- Holds an exchangeable needle under a 0.5 N force sensor. A needle is changed between animals, in gloves, without a tool at this holder, and without side load on the sensor.
- Datum: the sensor's lower face, on the needle's axis.
- Sensor: an M2.5 stud, 4 mm long, points down.
- Needle: hub of magnetic steel, Ø2.48 × 8 mm. Its lower end belongs 16 mm below the datum, and its point is 47 mm further down.
- Up to 20 N upward if the needle strikes bone; only light pulls downward.
- Wiped with alcohol and saline.
- 30 a year.

A set screw would push sideways on the sensor and need a key. A magnet pulls only along the axis, so the hub slides into a bore and is drawn home.

The clamp is a turned pin, Ø8 × 16 mm. Its top has an M2.5 thread, 5 mm deep. The thread's core hole runs on, and a bought magnet, Ø2 × 3 mm, is glued into it. From below, a reamed bore of 2.5 mm takes the hub. The magnet's face stands 8 mm up and is the hub's stop, so an upward blow of 20 N loads its glue, at about 1.3 MPa. A 1 mm countersink guides the hub in.

The weak spot is the play. 0.02 mm over the 7 mm of bore that guides the hub can move the point by about 0.15 mm, so the point must be located after each change.

303 stainless turns well, stands saline that is soon wiped off, and is hardly magnetic, so the field goes into the hub.

CAD program (build123d, mm):

```python
"""Needle clamp."""

from build123d import *

PITCH = {2: 0.4, 2.5: 0.45, 3: 0.5, 4: 0.7, 5: 0.8, 6: 1, 8: 1.25, 10: 1.5}
LEAD_IN = 0.5
SENSOR_THREAD = (2.5, 5)
NEEDLE_CLAMP = (8, 16)
NEEDLE_HUB = (2.5, 8)
HUB_MOUTH = 1
Z = Vector(0, 0, 1)
DOWN = (Align.CENTER, Align.CENTER, Align.MAX)


def spots(points, way):
    """Places of holes or screws; each one's z points out of the work."""
    return [Location(Plane(tuple(p), z_dir=way)) for p in points]


def drill(places, d, depth):
    with Locations(*places):
        Cylinder(d / 2, depth, align=DOWN, mode=Mode.SUBTRACT)


def tap(places, m, depth):
    """A blind thread, with its core hole two pitches deeper."""
    drill(places, m, depth)
    drill(places, m - PITCH[m], depth + 2 * PITCH[m])


def seat(places, d, depth, lead_in=LEAD_IN):
    """A fitting bore with its lead-in."""
    drill(places, d, depth)
    with Locations(*places):
        Cone(d / 2, d / 2 + lead_in, lead_in, align=DOWN, mode=Mode.SUBTRACT)


def outline(*corners, r=0):
    """A polygon; a corner's third number, or else r, is its radius."""
    points = [tuple(c[:2]) for c in corners]
    if sum(a[0] * b[1] - a[1] * b[0] for a, b in zip(points, points[1:] + points[:1])) < 0:
        points.reverse()
    with BuildSketch() as sketch:
        Polygon(*points, align=None)
        for c in corners:
            if radius := (c[2] if len(c) > 2 else r):
                fillet(sketch.vertices().sort_by_distance((c[0], c[1], 0))[0], radius)
    return sketch.sketch


def turned(*profile):
    """Revolves a half section (radius, z) about z."""
    revolve(Plane.XZ * outline(*profile), axis=Axis.Z)


def tube_section(od, bore, z0, z1, c=LEAD_IN):
    inside = [(bore / 2 + c, z1), (bore / 2, z1 - c), (bore / 2, z0 + c), (bore / 2 + c, z0)] if bore else [(0, z1), (0, z0)]
    return [(od / 2 - c, z0), (od / 2, z0 + c), (od / 2, z1 - c), (od / 2 - c, z1), *inside]


def centre(z=0, way=Z):
    return spots([(0, 0, z)], way)


d, length = NEEDLE_CLAMP
with BuildPart() as clamp:
    turned(*tube_section(d, 0, -length, 0))
    tap(centre(), *SENSOR_THREAD)
    drill(centre(), SENSOR_THREAD[0] - PITCH[SENSOR_THREAD[0]], length)  # the thread's core goes on, and seats the magnet
    seat(centre(-length, -Z), NEEDLE_HUB[0], NEEDLE_HUB[1] + 0.5, HUB_MOUTH)

result = clamp.part
```
